- Keeps debris from falling back out of a pool cleaner's mouth when the pump stops.
- Datum: centre of the mouth, at its top face.
- Mouth: an upright pipe, 31.6 mm bore and 36.2 mm outside at the top.
- Two posts level with that face, at x = ±7, y = -26. Each has a collar 5.2 mm across and 1.25 mm high, for a 2.9 mm screw with a 9 mm washer.
- Motion: opens about 45° with an upward flow of 1.05 L/s, and falls shut without it, each time the pump runs.
- Passes leaves, twigs and pebbles up to 7 mm.
- Chlorinated water with sand.
- 60,000 a year.

A flap that bends needs no hinge pin for sand to jam. EPDM stays flexible in chlorinated water and is slightly denser than water, so it settles back on the mouth.

The part is flat and 1.5 mm thick, cut from sheet on a steel-rule die. A disc of 20 mm radius overlaps the pipe's edge by 1.9 mm all round. From it a tab, 26 mm wide, runs back to y = -32 and over both posts. The rubber bends in the short strip between the washers and the pipe.

The two holes are 5.4 mm, to pass the 5.2 mm collars. Since the collars are 1.25 mm high, the washers stop there and squeeze the rubber by 0.25 mm, a sixth of its thickness. That grips it without making it bulge, however hard the screws are driven.

The part in OpenSCAD (millimetres):

```openscad
// Return flap.

$fn = 180;

flap_r = 20;
flap_t = 1.5;
flap_screws = [[7, -26], [-7, -26]];
flap_hole_d = 5.4;

tab_corner_r = 3;
eps = 0.01;

module flap_outline() {
    tab = flap_screws[0];
    width = 2 * (tab[0] + 6);
    length = 6 - tab[1];

    translate([0, -length / 2])
        offset(r = tab_corner_r)
            square([width - 2 * tab_corner_r, length - 2 * tab_corner_r], center = true);
    circle(r = flap_r);
}

module flap() {
    difference() {
        linear_extrude(height = flap_t)
            flap_outline();
        for (p = flap_screws)
            translate([p[0], p[1], -eps])
                cylinder(d = flap_hole_d, h = flap_t + 2 * eps);
    }
}

flap();
```
